Gas for an ion source must cross from an earthed inlet to a plasma at about 1,260 V (the screen grid's 1,200 V and some 60 V that the plasma stands above it) without striking on the way, through a body that holds 13 mesh discs (9.25 mm across, 0.2 thick) kept apart by 12 rings (9 across, 8.5 long). From its rear end, which sits 6 deep in a metal socket of 14.1 bore, the floor of a quartz cup lies between 117.8 and 122.8 and has a 9 mm hole for the gas; a baffle follows at 130.8. The cup reaches 450 °C and is slid on and off over the body for cleaning, vacuum surrounds everything, argon, oxygen or nitrogen flows at 5 to 50 sccm, and 40 are built a year.

The body has to insulate, stand the cup's heat and meet plasma at its tip, so it is alumina, pressed isostatically and fired. Only what fits something is ground: the rear face, the bore, the 14 mm seat for the socket and the tip. The seat is metallised for brazing.

The screens split the voltage into 12 steps of 1,260 / 12 = 105 V, and argon needs at least 137 V to strike. That works only if no gas passes round them, so the bore is 9.25, a push fit for the mesh. It is 104.8 deep, against a stack of 104.6, so the stack is never crushed.

Outside, 107 mm of bare ceramic lie between socket and shoulder, about 12 V/mm.

The tip narrows to 8 and enters the cup's hole with 0.5 all round. It ends 4.2 inside the cup and 3.8 short of the baffle, which spreads the gas. Its last 4 mm taper to 4.5, so the cup finds its way on. A 2.5 bore lets the gas out.

CAD program (FreeCAD, mm):

```python
"""Gas isolator."""

import FreeCAD as App
import Part
from FreeCAD import Vector

ISOLATOR_D, ISOLATOR_L, ISOLATOR_BORE = 14, 113, 9.25
TIP_D, TIP_L, TIP_BORE, TIP_END_D, TIP_CONE = 8, 14, 2.5, 4.5, 4
STAGES = 12
STAGE_L = 8.5
STAGE_PLAY = 0.2
MESH_T = 0.2
STAGE_PITCH = STAGE_L + MESH_T


def turned(profile):
    points = [Vector(r, 0, z) for r, z in profile]
    face = Part.Face(Part.makePolygon(points + points[:1]))
    return face.revolve(Vector(0, 0, 0), Vector(0, 0, 1), 360)


isolator = Part.makeCylinder(ISOLATOR_D / 2, ISOLATOR_L)
tip = turned([(0, 0), (TIP_D / 2, 0), (TIP_D / 2, TIP_L - TIP_CONE), (TIP_END_D / 2, TIP_L), (0, TIP_L)])
isolator = isolator.fuse(tip.translated(Vector(0, 0, ISOLATOR_L))).removeSplitter()
isolator = isolator.cut(Part.makeCylinder(TIP_BORE / 2, ISOLATOR_L + TIP_L + 2, Vector(0, 0, -1)))
isolator = isolator.cut(Part.makeCylinder(ISOLATOR_BORE / 2, STAGES * STAGE_PITCH + MESH_T + STAGE_PLAY))

result = isolator.removeSplitter()
Part.show(result)
```
